- Three pegs stop the gate of a large vacuum valve when a sealing ring presses it home.
- They stand on the valve body's flat stainless floor, 99 mm from the axis of a 184 mm opening, and stay there for good.
- The gate is a disc of 212 mm that swings in with its back 13.2 mm above the floor. It must pass freely, and may then be pressed down by 1.2 mm.
- The gate hangs on a leaf 60 mm wide, whose underside sweeps 7.2 mm above the floor, with screw heads lower still. The pegs stand clear of that sweep: seen from the opening's axis, one is 100° from the gate's pivot on the side to which the gate opens, the others 25° and 143° from the pivot on the other side.
- The ring's seal presses on the gate at a diameter of 199 mm.
- Worst load: 7 kN on the gate, shared by the three.
- The gate must come to rest parallel to the ring.
- High vacuum, baked at 150 °C.
- 15 a year.

The height follows from the gate: 13.2 mm of swing height less 1.2 mm of press leaves 12 mm. What counts is that all three are equal, since any difference tilts the gate against its seal. Each peg is therefore a plain cylinder of 304L bar, faced to length on the lathe.

The diameter has to fit a narrow band. The opening's edge lies 92 mm from the axis and the gate's rim 106 mm. A 12 mm peg centred at 99 mm covers 93 to 105 mm, so it stands wholly on the floor and wholly under the gate. It also sits almost straight below the seal, at 99.5 mm, so at each peg the force goes straight through the gate. Between the pegs, which stand up to 176 mm apart, the 12 mm thick gate has to bridge; it bends there by about 0.1 mm, which its rubber seal takes up.

Shared evenly, 7 kN puts 2.3 kN on each peg, or 21 MPa over 113 mm². The peg has no hole or thread that could trap air, and 304L welds to the floor without trouble.

CAD program (OpenSCAD, mm):

```openscad
// Gate peg.

$fn = 96;

PEG_D = 12;
PEG_H = 12;

cylinder(d = PEG_D, h = PEG_H);
```
